- Transmits drive to a brush roller, which the user pulls off its shaft without tools.
- Datum: the end face of the roller's core; outward is positive.
- Core: ABS tube, 30 outside, 24 bore, widening slightly toward the end, with a 0.8 mm chamfer at 45 degrees round its mouth, which clears a root radius of up to 0.8. A gate stub may stand up to 0.6 mm proud of its end face.
- Shaft: 12 mm, with a tongue 8 mm across flats, from -5 to 4.5.
- Housing: trough radius 31 round the roller; a felt shaft seal in its end wall stands out to 5.
- Torque: 0.27 N m, 0.4 N m peak, at 1,400 rpm, reversible.
- Hair, grit and damp dust. 3,000 a year.

Since the core is ABS, an ABS end can be bonded into it. A 12 mm plug, 0.06 under the bore on its diameter, centres the piece and gives the adhesive its area.

The tongue enters a matching socket 10 mm deep. At 0.4 N m its flats press with about 3 × 200 / (7.7 × 20) = 4 MPa, which ABS carries easily, so no metal insert is needed. The socket has 0.35 mm of play, less toward its floor, and a sloping mouth, and the user can find the tongue by feel.

Outside the core stands a disc 44 mm across and 2.5 thick, and a short nose round the socket ends 1 mm from the felt seal. A shallow ring, 0.7 deep, on the disc's inner face clears the core's gate stub, so the disc seats flat without trimming the core. A two-plate mould forms the piece, parted at the disc.

The part in build123d (millimetres):

```python
"""Drive flange."""

import math
from build123d import *

THIN = 2.5
RIB = 2
DRAFT = 1
DEEP_DRAFT = 0.6
GATE_RELIEF = 0.7  # room for the stub of a neighbour's gate
ROOT = 0.8
ROLLER_HALF = 175
CORE_D = 30
CUT = Mode.SUBTRACT


def slope(angle):
    return math.tan(math.radians(angle))


def polygon(points, r=0):
    """All corners are rounded by r; a point's third number rounds that corner alone."""
    with BuildSketch() as shape:
        Polygon(*[p[:2] for p in points], align=None)
        if r:
            fillet(shape.vertices(), r)
        for x, y, radius in [p for p in points if len(p) > 2]:
            fillet(shape.vertices().sort_by_distance((x, y, 0))[0], radius)
    return shape.sketch


def span(x0, x1, y0, y1, r=0):
    (x0, x1), (y0, y1) = sorted((x0, x1)), sorted((y0, y1))
    return polygon([(x0, y0), (x1, y0), (x1, y1), (x0, y1)], r)


def patch(size, at=(0, 0), r=0, grow=0):
    w, h = size[0] / 2 + grow, size[1] / 2 + grow
    return span(at[0] - w, at[0] + w, at[1] - h, at[1] + h, r)


def disc(d, *spots):
    with BuildSketch() as shape:
        with Locations(*(spots or [(0, 0)])):
            Circle(d / 2)
    return shape.sketch


def tapered(sketch, z0, z1, draft=DRAFT, on=Plane.XY):
    """The sketch at z0, extruded to z1 and narrowing on the way."""
    solid = extrude(sketch, abs(z1 - z0), dir=(0, 0, 1), taper=draft, mode=Mode.PRIVATE)
    return on * Pos(0, 0, z0) * (solid if z1 > z0 else solid.mirror(Plane.XY))


def pad(sketch, z0, z1, draft=DRAFT, mode=Mode.ADD, on=Plane.XY):
    add(tapered(sketch, z0, z1, draft, on), mode=mode)


def pocket(sketch, z0, z1, draft=DRAFT, on=Plane.XY):
    pad(sketch, z0, z1, draft, CUT, on)


def spun(points, on=Plane.XY):
    """The profile of (radius, height) points revolved about the plane's normal."""
    return on * revolve(Plane.XZ * polygon(points), Axis.Z, mode=Mode.PRIVATE)


def turn(points, mode=Mode.ADD, on=Plane.XY):
    add(spun(points, on), mode=mode)


CORE_HALF = ROLLER_HALF - 4
CORE_BORE = 24
PLUG_LONG = 12


def roller_end(socket, nose, deep, draft):
    r = CORE_BORE / 2 - 0.03
    with BuildPart() as end:
        turn([(0, nose), (6.1 + 2 * (nose < 5), nose), (6.3 + 2 * (nose < 5), THIN, ROOT), (21.95, THIN), (22, 0), (r, 0, ROOT),
              (r - PLUG_LONG * slope(DEEP_DRAFT), -PLUG_LONG), (r - RIB + 0.2, -PLUG_LONG), (r - RIB, 0, ROOT),
              (8.2, 0, ROOT), (8, nose - deep - THIN), (0, nose - deep - THIN)])
        pocket(socket, nose, nose - deep, draft)
        if draft:
            pocket(offset(socket, 0.6, mode=Mode.PRIVATE), nose, nose - 1.3, 25)  # lead-in
    return end.part


r = CORE_D / 2
with BuildPart() as flange:
    add(roller_end(disc(12.35) & patch((8.35, 20)), ROLLER_HALF - CORE_HALF, 10, DEEP_DRAFT))
    turn([(r - 1.6, 0), (r + 3, 0), (r + 2, GATE_RELIEF, ROOT), (r - 1.3, GATE_RELIEF, ROOT)], CUT)  # over the core's gate

result = flange.part
```
